A charging post has a service opening in its back, closed by a screwed steel hatch. Your part keeps rain and dust out of that joint, to IP54.

From the opening's centre:
- The opening is 70 mm wide and 190 mm high, with 10 mm corner radii, in a flat, powder-coated wall.
- The hatch is flat, 106 × 224 mm, with 8 mm corners. Nothing should stick out beyond it.
- Six rivet nuts sit at x = ±44 mm and y = −85, 0 and +85 mm. Their heads are 10 mm across and stand 1 mm proud of the wall. The hatch is screwed down hard onto them, so the gap is always 1 mm.

The hatch comes off at installation and for service, and the seal must stay on the post. It faces weather from −35 to +55 °C. Plan for 20,000 a year.

The nut heads fix the gap at 1 mm, so the seal's free thickness decides how hard it is squeezed. At 1.5 mm it gives up a third of its height, enough to follow small unevenness in coat and sheet.

Closed-cell EPDM foam suits this. It yields under a thin hatch, takes up no water through its cells, and stands weather and frost.

The outline matches the hatch, 106 × 224 mm, and the inside matches the opening. That leaves a band 18 mm wide at the sides and 17 mm at the ends. Six holes of 11.5 mm clear the 10 mm nut heads, so no foam is caught under the hatch's metal stops. Each hole lies in the middle of the side band, with 3.25 mm of foam towards the opening and as much towards the weather.

It is a flat shape, so a steel-rule die cuts it in one stroke. It is stuck to the post and stays there when the hatch is removed.

The part in FreeCAD (millimetres):

```python
"""Hatch gasket."""

import FreeCAD as App
import Part
from FreeCAD import Vector

HATCH = (106, 224)
HATCH_OPENING = (70, 190)
HATCH_SCREWS, HATCH_R, OPENING_R = [(s * 44, k * 85) for k in (-1, 0, 1) for s in (-1, 1)], 8, 10
RIVET_NUT_HEAD = (10, 1)
HATCH_FOAM_T = 1.5  # squeezed 33 % when the hatch lies on the nuts' heads


def pad(size, z0, z1, radius):
    """A rectangular pad or pocket of that size, from z0 to z1."""
    box = Part.makeBox(size[0], size[1], z1 - z0, Vector(-size[0] / 2, -size[1] / 2, z0))
    upright = [e for e in box.Edges if abs(e.Vertexes[0].Z - e.Vertexes[1].Z) > 0.001]
    return box.makeFillet(radius, upright)


def hole(d, z0, z1, at):
    return [Part.makeCylinder(d / 2, z1 - z0, Vector(x, y, z0)) for x, y in at]


part = pad(HATCH, 0, HATCH_FOAM_T, HATCH_R)
part = part.cut(pad(HATCH_OPENING, 0, HATCH_FOAM_T, OPENING_R))
for screw_hole in hole(RIVET_NUT_HEAD[0] + 1.5, 0, HATCH_FOAM_T, HATCH_SCREWS):
    part = part.cut(screw_hole)

result = part
Part.show(result)
```
